- Two of these carry each shelf of a bench drying cabinet; 12,000 a year.
- Datum: centre of the rail's sockets, u toward mid-cabinet, v up.
- Sockets: 11 mm square, 12 mm long, facing each other on walls 344 mm apart. The rail comes off by hand.
- Shelf: 4 mm thick, underside at v 3, edge at u 8.5. Near its rear a barb, 2.5 mm wide and 1.5 mm high, stands up at u 12.5. With the shelf home, the barb's front is 157 mm behind the rail's middle.
- A drawn shelf must be held down. If it tips, its barb must catch at 130 or 190 mm out, and come free when the front is lifted.
- Side pane at u -9.5. The next shelf is 100 mm higher, and 80 mm must stay free.
- Load: 100 N a shelf / 2 = 50 N, spread. A shelf caught at 190 mm, loaded at its front edge, lifts the rail's rear end with 100 x 199 / 332 / 2 = 30 N.
- The contents should stay visible from the side. Wiped with water and detergent.

Everything the rail does along its length can come from one section, so it is extruded in clear polycarbonate, sawn to 343 mm and drilled.

- A channel 11.6 mm wide drops over the sockets. One 1.3 mm bead clips under them and lets go when the rail is pulled up. With a 1 mm bead I estimate 23 N an end, 7 N less than a shelf caught at 190 mm lifts with, so the rail's rear end could spring off and drop the shelf. Past the channel's 0.6 mm of play the 1.3 mm bead grips by 0.7 mm instead of 0.4 mm, for about 23 x 0.7 / 0.4 = 40 N; to be tested.
- The ledge is 8 mm wide, 2 mm thick, with its top at v 3.
- A lip 6 mm above the ledge holds a drawn shelf down. The gap takes the shelf's 4 mm, its 1.5 mm barb and 0.5 mm of play.
- Two 6 mm holes in the lip catch the barb. They lie 30 mm either side of the middle, which gives the stops at 130 and 190 mm. Being symmetrical, they let the same rail, turned round, serve the other side.
- A closed box on top, with 1.5 mm sides and roof, resists sag and twist. Between sockets the rail sags 5 x 50 x 320³ / (384 x 2,300 x 7,300) = 1.3 mm.

The part in FreeCAD (millimetres):

```python
"""Shelf rail."""

import FreeCAD as App
import Part
from FreeCAD import Vector

WALL = 3
FRAME_Y = 25
MID_Y = 200                             # middle of the chamber
INSIDE_D = 2 * (MID_Y - FRAME_Y - WALL)
SOCKET = 11
SOCKET_X = 134
SHELF_T = 4
RAIL_T, RAIL_GAP, RAIL_H, RAIL_L = 2, SOCKET + 0.6, 16, INSIDE_D - 1
LEDGE_W, LEDGE_Z = 8, 3
RAIL_BEAD, BEAD_RAMP = 1.3, (-4.4, -6.1)        # one bead, under the ledge, clips below the socket against a caught shelf's lift
SPINE_H, SPINE_T = 8, 1.5                       # a closed box on the rail, against sag and twist
RAIL_BORE, RAIL_BORE_Y = (RAIL_GAP + 2 * (RAIL_T - SPINE_T), SPINE_H - SPINE_T), SOCKET / 2 + RAIL_T + (SPINE_H - SPINE_T) / 2
BARB, BARB_AT, CATCH_D, CATCH_PITCH = (2.5, 4, 1.5), (121.5, 162), 6, 60
CATCHES = [(SOCKET_X - BARB_AT[0], s * CATCH_PITCH / 2) for s in (-1, 1)]
HOLD_W, HOLD_Z = 10, LEDGE_Z + SHELF_T + BARB[2] + 0.5      # the lip that holds a drawn shelf down


def rail_section():
    """About the socket's middle; the ledge points to +x."""
    inner, outer, top = RAIL_GAP / 2, RAIL_GAP / 2 + RAIL_T, SOCKET / 2 + RAIL_T
    low, tip = top - RAIL_H, outer + LEDGE_W
    inner_leg = [(inner, SOCKET / 2), (inner, BEAD_RAMP[0]), (inner - RAIL_BEAD, BEAD_RAMP[1]), (inner, low), (outer, low)]
    ledge = [(outer, LEDGE_Z - RAIL_T), (tip, LEDGE_Z - RAIL_T), (tip, LEDGE_Z), (outer, LEDGE_Z)]
    lip = [(outer, HOLD_Z), (outer + HOLD_W, HOLD_Z), (outer + HOLD_W, HOLD_Z + RAIL_T), (outer, HOLD_Z + RAIL_T)]
    return [(-outer, low), (-inner, low), (-inner, SOCKET / 2)] + inner_leg + ledge + lip + [(outer, top + SPINE_H), (-outer, top + SPINE_H)]


points = [Vector(x, y, -RAIL_L / 2) for x, y in rail_section()]
rail = Part.Face(Part.makePolygon(points + points[:1])).extrude(Vector(0, 0, RAIL_L))

bore_w, bore_h = RAIL_BORE
bore = Part.makeBox(bore_w, bore_h, RAIL_L, Vector(-bore_w / 2, RAIL_BORE_Y - bore_h / 2, -RAIL_L / 2))
rail = rail.cut(bore)

for x, z in CATCHES:
    rail = rail.cut(Part.makeCylinder(CATCH_D / 2, RAIL_T, Vector(x, HOLD_Z, z), Vector(0, 1, 0)))

result = rail
Part.show(result)
```
